Two compression springs in a switch mechanism push against a flat steel seat, and the seat needs something to lean and tilt on. That is this part; we use one per switch, 30,000 a year.

It stands between two frame plates, 2 mm thick and 23 mm apart, which will be pierced to suit. Measured from the lower plate's inner face, the force acts at 14.5 mm, spread over the seat's height of 16 mm. It peaks at 2 × 460 = 920 N. The seat tilts 16.5° to each side during every stroke, 16,000 strokes in all, greased.

A forked spring guide reaches past on both sides and slides by 10.7 mm. Its prongs are 8.15 mm apart and must be kept centred here.

Below the frame 1.8 mm is free, in a recess 8.5 mm wide; above it, 3.5 mm. The upper plate goes on last and closes the frame.

The prongs keep the seat centred, so it cannot roll across a fixed pin; it would have to rub on it under 920 N. This pin turns in the plates and follows the seat. The rubbing moves to its thinner ends, where the same friction has a lever of 2.5 mm instead of 4 mm.

The body is 8 mm in diameter and fills the 8.15 mm between the prongs with little play. It is 22.8 mm long, so it keeps 0.2 mm of end play in the frame and stays free to turn.

Each end is 5 mm thick and 3.2 mm long. It reaches right through its plate even when the pin has shifted, and stands out by little more than 1 mm. The shoulders trap the pin once the upper plate is on, so it needs no clip or rivet.

Even with the whole force at one point, bending is 920 × 14.5 × 8.5 / 23 = 4,930 N mm, or 98 MPa. Cold-headed C10C carries that. It is tumbled smooth and zinc plated.

The model, in OpenSCAD:

```openscad
// Anchor pin. It turns in the frame plates and so rolls with the spring seat that bears on it.

$fn = 96;

PLATE_GAP = 23;
ANCHOR_D = 8;
ANCHOR_TAIL = 5;
ANCHOR_TAIL_L = 3.2;
ANCHOR_L = PLATE_GAP - 0.2;

module pin() {
    cylinder(d = ANCHOR_D, h = ANCHOR_L);
    translate([0, 0, -ANCHOR_TAIL_L])
        cylinder(d = ANCHOR_TAIL, h = ANCHOR_L + 2 * ANCHOR_TAIL_L);
}

pin();
```
